A stepper drives the gantry of a desktop food printer through a toothed belt behind an aluminium rail, and this part holds that motor. The motor is a NEMA 17: 42.3 mm square, four M3 threads 4.5 deep on a 31 mm square, a pilot 22 across and 2 high, its shaft pointing at the rail. The rail's slot runs level with the shaft and takes M5 nuts anywhere along it; two spacers, 16 across and 22 long, stand on it on the side away from the belt's run. The belt runs 7 mm from the rail's face and pulls the shaft along the slot with up to 100 N. A clamp on the belt passes up to 20 mm from that face, and the bench lies 30 mm below the shaft. 100 are needed a year.

The motor has to hang beside its two screws, because the belt and its clamp need the space between motor and rail. A flat plate does this, so I cut it by laser from 3 mm 6061 with no further machining.

The screws sit 28 and 48 mm from the shaft, in line with the belt's pull, so the pull doesn't swing the plate round them. At 28 mm an 8.5 mm screw head clears the motor's side by 2.6 mm. The 16 mm spacers then stand 4 mm apart.

The belt pulls 16.5 mm off the plate's middle. That is 1,650 N mm on the section through the first screw hole, 38.5 x 3 mm, or about 29 MPa, which is little for this alloy.

The 22.3 mm hole centres the motor on its pilot, and 3 mm of plate hides the pilot's 2 mm. The outline, 79 x 44 mm, stays 8 mm above the bench.

CAD program (build123d, mm):

```python
"""Feed motor plate."""

from build123d import *

CLEAR = {2.2: 2.5, 2.5: 2.9, 2.9: 3.2, 3: 3.4, 4: 4.5, 5: 5.5}  # clearance holes
NEMA_HOLES = 31
NEMA_PILOT = 22
NEMA_POINTS = [(x * NEMA_HOLES / 2, y * NEMA_HOLES / 2) for x in (-1, 1) for y in (-1, 1)]
FEED_PLATE_T = 3
FEED_PLATE_X, FEED_PLATE_Z, FEED_BOLTS = (-22, 57), (-22, 22), [(28, 0), (48, 0)]
CUT = Mode.SUBTRACT

with BuildPart() as plate:
    with BuildSketch():
        with Locations((sum(FEED_PLATE_X) / 2, sum(FEED_PLATE_Z) / 2)):
            RectangleRounded(FEED_PLATE_X[1] - FEED_PLATE_X[0], FEED_PLATE_Z[1] - FEED_PLATE_Z[0], 3)
        Circle(NEMA_PILOT / 2 + 0.15, mode=CUT)
        with Locations(*NEMA_POINTS):
            Circle(CLEAR[3] / 2, mode=CUT)
        with Locations(*FEED_BOLTS):
            Circle(CLEAR[5] / 2, mode=CUT)
    extrude(amount=FEED_PLATE_T)

result = plate.part
```
